In the middle of a three-jaw gripper a wedge rises and falls in an open room, and this part keeps chips and dust out of it from above. It lies in a round recess of 100.5 mm, whose floor is the datum and has three M3 threads at 40.5 mm radius, midway between the jaws. The wedge comes up to 1 mm below the datum and the jaws' inner ends slide 0.3 mm below it; the jaws' raised pads, 38 mm wide, close in to 46 mm from the centre, and fingers sweep across 3 mm above the datum. Coolant may splash it, and 150 are used a year.

Everything round this cover moves close by, so it must be thin, flat and free of rust without a coating. Stainless 304 sheet, 2 mm thick, does that and leaves 1 mm under the fingers. The outline is cut by laser.

It is a 100 mm disc, 0.25 mm clear of its recess all round. Three flats at 45.5 mm from the centre face the jaws and leave 0.5 mm to the closed pads.

Nothing may stand up into the fingers' path, so the M3 screws are countersunk. A 90° sink of 6.8 mm down to a 4.2 mm hole is 1.3 mm deep, which leaves a 0.7 mm land beneath. A sink down to a 3.4 mm hole would be 1.7 mm deep and leave only 0.3 mm.

The part in build123d (millimetres):

```python
"""Top plate."""

from build123d import *

JAW_ANGLES = (90, 210, 330)
FLAT_ANGLES = (270, 30, 150)
SINK_D = {3: 6.8, 4: 9}  # countersinks for ISO 10642
HOUSING_H = 115
RECESS_Z = 113
PLATE_D = 100
PLATE_FLAT_R = 45.5
PLATE_SCREW_R = 40.5
PLATE_T, PLATE_HOLE_D = HOUSING_H - RECESS_Z, 4.2  # level with the housing, 1 under the fingers; the wide holes leave a land under their countersinks
FROM_LEFT = (Align.MIN, Align.CENTER)
CUT = Mode.SUBTRACT


def upward(r, angles, z, y=0):
    """Places on a face that looks up."""
    return [Rot(0, 0, a) * Pos(r, y, z) for a in angles]


with BuildPart() as plate:
    with BuildSketch():
        Circle(PLATE_D / 2)
        with Locations(*upward(PLATE_FLAT_R, JAW_ANGLES, 0)):
            Rectangle(PLATE_D, PLATE_D, align=FROM_LEFT, mode=CUT)
    extrude(amount=PLATE_T)
    with Locations(*upward(PLATE_SCREW_R, FLAT_ANGLES, PLATE_T)):
        CounterSinkHole(PLATE_HOLE_D / 2, SINK_D[3] / 2, counter_sink_angle=90)

result = plate.part
```
